- Guides an upright steel post, 7.95 across, that slides 44 mm and turns by hand.
- Zero is the top of a 1.5 mm steel deck. Above it stands an aluminium block with an 11 mm bore, 15.5 deep from below; the deck's hole is 12.
- The post carries an arm that presses down 28 mm off its axis. It must not jam.
- A spring round the post, 14 outside and 12.2 inside, pushes up under the deck with up to 14 N. It is solid at 13.5 long.
- A washer on the post carries the spring's lower end. At full lift, 22.5 below zero, this part must stop it.
- Fitted from below after the block is in place.
- Light grease. 400 a year.

Jamming sets the length. With friction of 0.2 and the load 28 mm off the axis, a guide of 11 mm would lock: 2 x 0.2 x 28 = 11.2. The block's bore alone would be only a little better. This bush runs on below the deck and is 37.5 long, so friction takes about 0.3 of the pressing force.

Acetal slides well on steel and turns easily from bar, with no mould to pay for. The bore is 8.1, giving 0.15 play, of which the press fit may take up to 0.05.

The outside is 11.05, a light press in the block, and reaches 15 up, 0.5 short of the bore's end. A flange 15 across and 1.5 thick stops under the deck, and the spring bears on it. Below the flange the same 11.05 fits inside the spring and keeps it centred. Its end, 19.5 under the flange, meets the washer before the spring can close. Both ends are chamfered outside for entry.

The model, in FreeCAD:

```python
"""Guide bush, upright as fitted; z = 0 is the flange's top, under the deck, 1.5 below the brief's zero."""

import FreeCAD as App
import Part
from FreeCAD import Vector

SHEET = 1.5
BUSH_D, BUSH_PRESS, BUSH_BORE, BUSH_UP, BUSH_DOWN = 11, 0.05, 8.1, 15, 19.5  # a long guide, in which the post doesn't cock
BUSH_FLANGE_D = 15
BUSH_FLANGE = 1.5


def turned(*corners):
    """A solid of revolution about z, from (radius, z) corners."""
    points = [Vector(x, 0, z) for x, z in corners]
    profile = Part.Face(Part.makePolygon(points + points[:1]))
    return profile.revolve(Vector(0, 0, 0), Vector(0, 0, 1), 360)


bore, r, flange, top, end = BUSH_BORE / 2, (BUSH_D + BUSH_PRESS) / 2, BUSH_FLANGE_D / 2, SHEET + BUSH_UP, -BUSH_FLANGE - BUSH_DOWN

result = turned((bore, end), (r - 0.4, end), (r, end + 0.4), (r, -BUSH_FLANGE), (flange, -BUSH_FLANGE), (flange, 0), (r, 0), (r, top - 0.4), (r - 0.4, top), (bore, top))
Part.show(result)
```
